- Lower, adjustable part of a forearm crutch that is supplied with a walking exoskeleton.
- Datum: the floor, z up the crutch.
- Rubber tip: takes a 22 mm tube from z 50 to z 104.
- Upper shaft: 22.4 mm bore, with a 5.2 mm cross hole for an M5 bolt 100 mm above its lower end. The hand's centre on the grip is 464 mm above that hole. Another bolt crosses the bore 452 mm above it.
- The grip must set from 850 to 1,000 mm above the floor.
- Load: half the weight of wearer and frame, 620 N, along the crutch.
- Indoor floors, with some knocks.
- 200 a year.

Tube of 22.225 x 1.2 mm in 6061-T6 is a stock size that fits both tip and shaft, so the leg is only sawn, drilled and anodised. If the whole crutch were this thin, 1.03 m long and hinged at both ends, it would buckle at π² × 69,000 × 4,390 / 1,030² = 2.8 kN, over four times the load. The bolt bears on two walls: 620 / (2 × 5 × 1.2) = 52 MPa.

Ten holes, 25 mm apart from z 345 to z 570, set the grip from about 810 to 1,035 mm, a little beyond what is asked.

The tube ends at z 610. At the tallest setting 140 mm still lie in the shaft, which keeps the joint from rocking. At the shortest its top is 265 mm above the cross hole, well below the grip's bolt.

The model, in build123d:

```python
"""Crutch leg."""

import math
from build123d import *

Y = Vector(0, 1, 0)
CRUTCH_LOWER = (22.225, 1.2)
CRUTCH_LOWER_Z = (50, 610)
CRUTCH_HOLES = range(345, 571, 25)


def outline(corners):
    """A face through corners (u, v) or (u, v, radius)."""
    points = [Vector(c[0], c[1]) for c in corners]
    runs = []
    for k, (corner, p) in enumerate(zip(corners, points)):
        a, b = (points[k - 1] - p).normalized(), (points[(k + 1) % len(points)] - p).normalized()
        r, half = corner[2] if len(corner) > 2 else 0, math.radians(a.get_angle(b)) / 2
        runs.append([p + a * (r / math.tan(half)), p + (a + b).normalized() * (r / math.sin(half) - r), p + b * (r / math.tan(half))] if r else [p])
    return closed(runs)


def closed(runs):
    with BuildSketch(mode=Mode.PRIVATE) as sketch:
        with BuildLine():
            for run, following in zip(runs, runs[1:] + runs[:1]):
                if len(run) == 3:
                    ThreePointArc(*run)
                if (following[0] - run[-1]).length > 1e-6:
                    Line(run[-1], following[0])
        make_face()
    face = sketch.sketch.face()
    return face if face.normal_at().Z > 0 else -face


def turned(profile, place=Location(), mode=Mode.ADD):
    """Revolves a profile of (radius, height) about the z axis of a place."""
    revolve(place * Plane.XZ.location * outline(profile), Axis.Z.located(place), mode=mode)


def at(point, way, across=None):
    """A place whose z axis points along way."""
    return Plane(Vector(point), x_dir=across, z_dir=way).location


def stepped(*steps):
    """The profile of a solid round piece from steps (diameter, from, to)."""
    return [(0, steps[0][1]), *(p for d, lo, hi in steps for p in ((d / 2, lo), (d / 2, hi))), (0, steps[-1][2])]


def holes(points, way, *steps, mouth=0):
    """Holes of steps (diameter, depth), with a chamfer or countersink of that depth at the mouth."""
    profile = stepped(*((d, lo, hi) for (d, hi), lo in zip(steps, [0, *(s[1] for s in steps)])))
    if mouth:
        profile[1:2] = [(steps[0][0] / 2 + mouth, 0), (steps[0][0] / 2, mouth)]
    tool = Solid.revolve(Plane.XZ.location * outline(profile), 360, Axis.Z)
    add([at(p, way) * tool for p in points], mode=Mode.SUBTRACT)


def ring(bore, d, lo, hi):
    return [(bore / 2, lo), (d / 2, lo), (d / 2, hi), (bore / 2, hi)]


d, wall = CRUTCH_LOWER
with BuildPart() as leg:
    turned(ring(d - 2 * wall, d, *CRUTCH_LOWER_Z))
    holes([(0, -d / 2, z) for z in CRUTCH_HOLES], Y, (5.2, d))

result = leg.part
```
